In a motor's start switch, the live contacts need an insulating base that stands still round the 31 mm shaft, in hot air inside the housing, and doesn't feed a flame if a contact arcs. Seen along the shaft, with its axis as zero, the base lies flat on an earthed steel plate that reaches 32 mm radius, with ears 20 mm wide up and down to M4 screws at 43 mm; a bronze spring, whose ring covers 27 to 34 mm radius, is held by 3 mm rivets 45 mm to the left, 5 mm above and below centre, and a fixed contact by others 43 mm to the right, 10 mm above and below. Two leads run upward and have to be tied down near 24 mm either side and 36 mm up; the housing leaves 60 mm of radius, the contacts press with only 2 N, and 20,000 bases are needed a year.

With so little force on it, the base is chosen for insulation and heat. Glass-filled PBT in its flame-retardant grade stays stiff in hot air and is moulded to size with all its holes, so nothing is drilled afterwards.

It is a flat ring, 106 mm outside and 3 mm thick, with one even wall. The 54 mm hole matches the bronze spring's ring and leaves 11.5 mm of air to the shaft.

The screws are earthed and the rivets live, so they sit a quarter turn apart. The rivets' tails come out beside the steel plate, some 10 mm clear of its disc. A 9 mm washer under each screw still leaves 4.5 mm to the spring's ring.

The rivet holes are 3.2 mm, at least 6 mm from the rim. Two more of the same size let a cable tie pass through the plate and round its edge, and hold each lead.

The part in CadQuery (millimetres):

```python
"""Contact plate."""

import cadquery as cq

SWITCH_T = 3
SWITCH_R = 53
SWITCH_SCREW = 43
SWITCH_HOLE = 54
LEAF_ROOT = -39
CONTACT_Y = 43
LEAF_RIVETS, STRIP_RIVETS = [(LEAF_ROOT - 6, 5), (LEAF_ROOT - 6, -5)], [(CONTACT_Y, 10), (CONTACT_Y, -10)]
TIE_Y, TIE_Z = 27, 40
PLATE_SCREWS = [(0, SWITCH_SCREW), (0, -SWITCH_SCREW)]

result = (
    cq.Workplane("XY")
    .circle(SWITCH_R)
    .circle(SWITCH_HOLE / 2)
    .pushPoints(PLATE_SCREWS)
    .circle(2.25)
    .pushPoints(LEAF_RIVETS + STRIP_RIVETS + [(0.9 * y, 0.9 * TIE_Z) for y in (TIE_Y, -TIE_Y)])
    .circle(1.6)
    .extrude(SWITCH_T)
)
```
